Gives a fryer's rotary dial three positions that can be felt.

- Datum: the axis and top face of a boss, 7 mm across, with a 2.3 mm pilot hole.
- The dial's shaft has a drum of 11 mm radius. Its axis runs level, 33 mm to one side of the datum and 15 mm above it.
- The drum has three notches of 3.9 mm radius, 0.75 mm deep. The one in use faces straight down.
- Along the shaft, a fixed stop lies 4.6 mm ahead of the datum and a turning cam 5.5 mm behind it.
- Motion: 0.75 mm out of each notch and back, several times per use, for years.
- The click should add a few newtons at the drum; the dial is turned with one hand.
- Warm, greasy air.
- 200,000 a year.

A single leaf does the job: screwed down at one end, with a formed nose at the other. It is blanked and formed on a multi-slide from 301 spring strip, 0.76 mm thick.

The room along the shaft is 10.1 mm. A leaf 8 mm wide leaves 0.6 mm to the stop and 1.5 mm to the cam.

From the boss's edge to the nose it is 29.5 mm long. Its stiffness is 3 × 190,000 × 0.293 / 29.5³ = 6.5 N/mm, so climbing 0.75 mm out of a notch adds about 5 N on a rigid seat. It is formed with its nose 1.5 mm higher than it sits, so the root sees up to 6.5 × 2.25 × 29.5 / 0.77 = 560 MPa, which calls for hard 301.

The nose is bent with a 3.1 mm inner radius, so its outside is 3.86 mm and beds in the 3.9 mm notch. Both its flanks slope at 35°, so the dial turns either way with the same feel. The hole is 3.2 mm, for a 2.9 mm screw.

The part in CadQuery (millimetres):

```python
"""Detent spring, drawn as it sits in a notch.

It is formed with 3 degrees more upward bend at the root, 5 mm from the hole's axis,
which puts the free nose 1.5 mm higher than drawn.
"""

import math

import cadquery as cq

PLATE = 0.76
CLEAR = 3.2
DETENT_AT, DETENT_W, DETENT_KNEE, DETENT_RISE = (-33, -165.5), 8, 1.2, 4.75


def band(t, r, width, *points):
    """Bent sheet along its middle line, with inner radius r."""
    angles = [math.atan2(b[1] - a[1], b[0] - a[0]) for a, b in zip(points, points[1:])]
    upper, lower = [], []
    for (x, z), a, b in zip(points, angles[:1] + angles, angles + angles[-1:]):
        lean, reach = (a + b) / 2, t / 2 / math.cos((b - a) / 2)
        dx, dz = -reach * math.sin(lean), reach * math.cos(lean)
        upper.append((x + dx, z + dz))
        lower.append((x - dx, z - dz))

    # the inside of a bend is on top where the sheet turns upwards
    inner, outer = [], []
    for a, b, top, bottom in zip(angles, angles[1:], upper[1:-1], lower[1:-1]):
        inner.append(top if b > a else bottom)
        outer.append(bottom if b > a else top)

    body = cq.Workplane("XZ").polyline(upper + lower[::-1]).close().extrude(width / 2, both=True)
    for corners, radius in ((inner, r), (outer, r + t)):
        edges = [
            body.edges("|Y").edges(cq.selectors.NearestToPointSelector((x, 0, z))).val()
            for x, z in corners
        ]
        body = body.newObject(edges).fillet(radius)
    return body


nose, mid = -DETENT_AT[0], PLATE / 2
leaf = band(
    PLATE,
    3.1,
    DETENT_W,
    (-4.5, mid),
    (5, mid),
    (nose - 5, mid + DETENT_KNEE),
    (nose, mid + DETENT_RISE),
    (nose + 5, mid + DETENT_KNEE),
)

result = leaf.copyWorkplane(cq.Workplane("XY", origin=(0, 0, PLATE))).hole(CLEAR)
```
